At each end of a servo motor's rotor we want a piece that closes the stack and gives metal to remove for balancing: at least 60 g mm at either end.

The shaft's seat is 50.06 mm, and the piece must hold on it by itself up to 3,000 r/min. The iron core next to it is 84 mm across, and the magnets round that core reach 94 mm. A glass band is wound over the magnets and on over this piece, so its rim has to support the band at the same height. It touches the magnets' ends and must not draw their flux away. At the front end there are 3.5 mm from the magnets to the bearing bracket, and 0.5 mm of that must stay free, so the piece can be 3 mm thick at most. The yearly need is 24,000.

Touching the magnets rules out plain steel, which would short their ends. Stainless 304 is practically non-magnetic, and heavy enough to balance with.

The shape is a flat ring, 94 mm outside to carry the band level with the magnets. It is blanked from 3 mm sheet in a compound die. A blanked edge isn't true enough for a press fit, so the 50 mm bore is then turned to H6, 50 to 50.016 mm. It grips the shaft by about 0.038 to 0.065 mm. That is cold: at 100 °C, where the magnets run, the stainless has grown about 0.024 mm more than the steel shaft, and the loosest pair keeps about 0.014 mm. With H7 it would keep only 0.005 mm, which the roughness of the two seats can use up. A 0.5 mm chamfer on one side leads it on.

A flat-bottomed hole 8 mm wide and 2 deep, cut with an end mill, removes 0.8 g. An ordinary drill won't do, as its point alone is 2.4 mm high. At 40 mm from the axis that is 32 g mm, so two or three neighbouring holes cover the need, and 1 mm of metal stays under each. The ring is 22 mm wide, so the cutter keeps clear of both the press fit and the band.

CAD program (CadQuery, mm):

```python
"""Balance plate."""

import cadquery as cq

lead_in = 0.5
core_seat_d = 50  # turned to H6, to keep its grip at 100 C
core_d = 84
magnet_t = 5
balance_d = core_d + 2 * magnet_t
balance_t = 3

result = (
    cq.Workplane("XY")
    .circle(balance_d / 2)
    .circle(core_seat_d / 2)
    .extrude(balance_t)
    .faces("<Z")
    .edges(cq.selectors.RadiusNthSelector(0))
    .chamfer(lead_in)
)
```
